This part joins a robot's forearm to its roll drive. Distances run back from the forearm's root face.

- Reducer output: face at 38 mm, 66 mm across, with a 36 mm pilot 3 mm high and eight M5 threads on a 48 mm circle.
- Bearing: 60 mm bore, 13 mm wide, from 38 to 25 mm. Its inner ring turns with this part.
- Fixed ring round it: 69 mm bore, front at 14.7 mm. Its twelve M4 screws (100 mm circle; 11°, 45° and 79° in each quarter) are driven with this part in place.
- Forearm: 112 mm root, 70 mm pilot bore, eight M5 screws on a 98 mm circle from 22.5°, and a 4 mm pin at 90°, 47 mm out.
- Elbow housing: a 4 mm notch at 90°. At the joint's zero a blade drops into it and into one in this part.
- Four leads pass the axis in a 19 mm sleeve.

Peaks are 440 N m of tilt and 74 N m of torque. Weight loads the elbow. 400 a year.

Every face here is round about one axis, so the part is turned from both sides, in aluminium 6061-T6 to spare the elbow, then drilled and tapped.

The hub has a 60 mm journal, a light press fit in the bearing, and a 68 mm shoulder. It ends 0.3 mm short of the reducer's output, so the eight M5 screws clamp the inner ring between output and shoulder. With 7.5 kN in each screw and friction of 0.12 at 31.5 mm, the clamped faces carry 8 × 7.5 × 0.12 × 31.5 = 227 N m, three times the peak. The screws' heads are sunk 10 mm in the front.

The rim is 112 mm across and 14 mm thick, which leaves 0.7 mm to the fixed ring and gives the forearm's M5 threads 14 mm of aluminium. Twelve 7.5 mm holes pass the key and the heads of the ring's screws; the forearm's root covers them later. A pilot 4 mm high centres the forearm. A 4 mm notch in the rim marks the joint's zero.

The part in CadQuery (millimetres):

```python
"""Roll flange. z = 0 is the rim's back face, 14 mm behind the forearm's root face, and z runs toward the forearm. J3 is the elbow's axis, J4 the roll axis."""

import math
import cadquery as cq

CLEAR = {3: 3.4, 4: 4.5, 5: 5.5, 6: 6.6, 8: 9, 10: 11}
LEAD = 0.5  # lead-in chamfer of seats and spigots
FIT = 0.03  # a pilot's clearance, taken off the shaft
DRAW_GAP = 0.3  # stays open under what clamps a bearing's ring, so that the screws bear on the ring however narrow it is
MARK = 4  # each joint has a notch of this width on both of its links; at the joint's zero a blade drops into the pair
POINT = 140  # drill point


def polar(r, angle):
    return r * math.cos(math.radians(angle)), r * math.sin(math.radians(angle))


def ring(pcd, count, start=0):
    return [polar(pcd / 2, start + 360 * k / count) for k in range(count)]


ROOT_X = 240  # J3 to the forearm's root face
ROLL_PILOT = (36, 3)
ROLL_OUTPUT_RING = ring(48, 8)
PRESS = 0.008
ROLL_BEARING = (60, 90, 13)  # bore, outside, width; crossed rollers for 902 N m of tilt; forearm and payload put 100 on them at rest, and 440 at the elbow's peak torque
ELBOW_NOSE = 217
RETAINER = (8, 2)  # clamps the outer ring of J4's bearing: thickness, and how far its lip enters the seat
RETAINER_RING = [at for start in (11, 45, 79) for at in ring(100, 4, start)]  # its screws stand between the forearm's, and are driven through the roll flange
ROLL_BEARING_X = ELBOW_NOSE - RETAINER[1] - ROLL_BEARING[2]
ROOT_D = 112
ROOT_PILOT = (70, 4)
ROOT_SCREWS = ring(98, 8, 22.5)
ROOT_DOWEL = (0, 47)
ROLL_RING = ROOT_X - ELBOW_NOSE - RETAINER[0] - 1  # length of the roll flange's rim
SLEEVE = (19, 16, 104, 24, 2)  # lines the reducer's hollow shaft: outside, bore, length, collar and its thickness
FOREARM_PIN = (4, 12)  # at each end a pilot centres the tube, and this diamond pin clocks it


def point_of(d):
    return d / 2 / math.tan(math.radians(POINT / 2))


def bevelled(r, z, dr, dz, by=LEAD):
    """A chamfered corner at (r, z), from its round face to its flat face; dr and dz point along those."""
    return [(r, z + dz * by), (r + dr * by, z)]


ROLL_WEB = ROLL_BEARING_X - ROOT_X + ROLL_RING + DRAW_GAP  # the hub's end, which stops short of the reducer's output
ROLL_HUB_TOP, ROLL_SHOULDER = ROLL_RING + ROOT_PILOT[1], (ROLL_BEARING[0] / 2 + 4, ROLL_WEB + ROLL_BEARING[2] - DRAW_GAP)
ROLL_JOURNAL = (ROLL_BEARING[0] + 2 * PRESS) / 2
ROLL_PROFILE = [
    (SLEEVE[0] / 2, ROLL_WEB + ROLL_PILOT[1] + 1),
    (ROLL_PILOT[0] / 2, ROLL_WEB + ROLL_PILOT[1] + 1),
    *bevelled(ROLL_PILOT[0] / 2, ROLL_WEB, 1, 1),
    *bevelled(ROLL_JOURNAL, ROLL_WEB, -1, 1)[::-1],
    (ROLL_JOURNAL, ROLL_SHOULDER[1]),
    ROLL_SHOULDER,
    (ROLL_SHOULDER[0], 0),
    *bevelled(ROOT_D / 2, 0, -1, 1)[::-1],
    *bevelled(ROOT_D / 2, ROLL_RING, -1, -1),
    (ROOT_PILOT[0] / 2 - FIT / 2, ROLL_RING),
    *bevelled(ROOT_PILOT[0] / 2 - FIT / 2, ROLL_HUB_TOP, -1, -1),
    *bevelled(SLEEVE[0] / 2, ROLL_HUB_TOP, 1, -1)[::-1],
]
ROLL_HUB_SINK = (9.5, 10)
ROLL_MARK = (ROOT_D / 2 - 0.5, ROOT_D / 2 + 3)
RETAINER_SINK = (7.5, 4.5)
DOWEL_DEPTH = 6

hub_top = cq.Workplane("XY", origin=(0, 0, ROLL_HUB_TOP))
rim_top = cq.Workplane("XY", origin=(0, 0, ROLL_RING))

flange = (
    cq.Workplane("XZ")
    .polyline(ROLL_PROFILE)
    .close()
    .revolve(360, (0, 0, 0), (0, 1, 0))
    .copyWorkplane(hub_top)
    .pushPoints(ROLL_OUTPUT_RING)
    .cboreHole(CLEAR[5], *ROLL_HUB_SINK)
    # the retainer's screws pass through, and the forearm's root covers them
    .copyWorkplane(rim_top)
    .pushPoints(RETAINER_RING)
    .hole(RETAINER_SINK[0])
    .copyWorkplane(rim_top)
    .pushPoints(ROOT_SCREWS)
    .hole(5)
)

# a reamed hole, with the drill's full diameter 1 mm deeper
reamed, drilled = FOREARM_PIN[0] / 2, FOREARM_PIN[0] / 2 - 0.1
dowel = (
    cq.Workplane("XZ", origin=(*ROOT_DOWEL, ROLL_RING))
    .polyline([
        (0, 1),
        (reamed, 1),
        (reamed, -DOWEL_DEPTH),
        (drilled, -DOWEL_DEPTH),
        (drilled, -DOWEL_DEPTH - 1),
        (0, -DOWEL_DEPTH - 1 - point_of(2 * drilled)),
    ])
    .close()
    .revolve(360, (0, 0, 0), (0, 1, 0))
)

# the zero mark runs out of the rim
mark = (
    cq.Workplane("XY", origin=(0, 0, -0.5))
    .center(0, sum(ROLL_MARK) / 2)
    .slot2D(ROLL_MARK[1] - ROLL_MARK[0] + MARK, MARK, 90)
    .extrude(ROLL_RING + 1.5)
)

result = flange.cut(dowel).cut(mark)
```
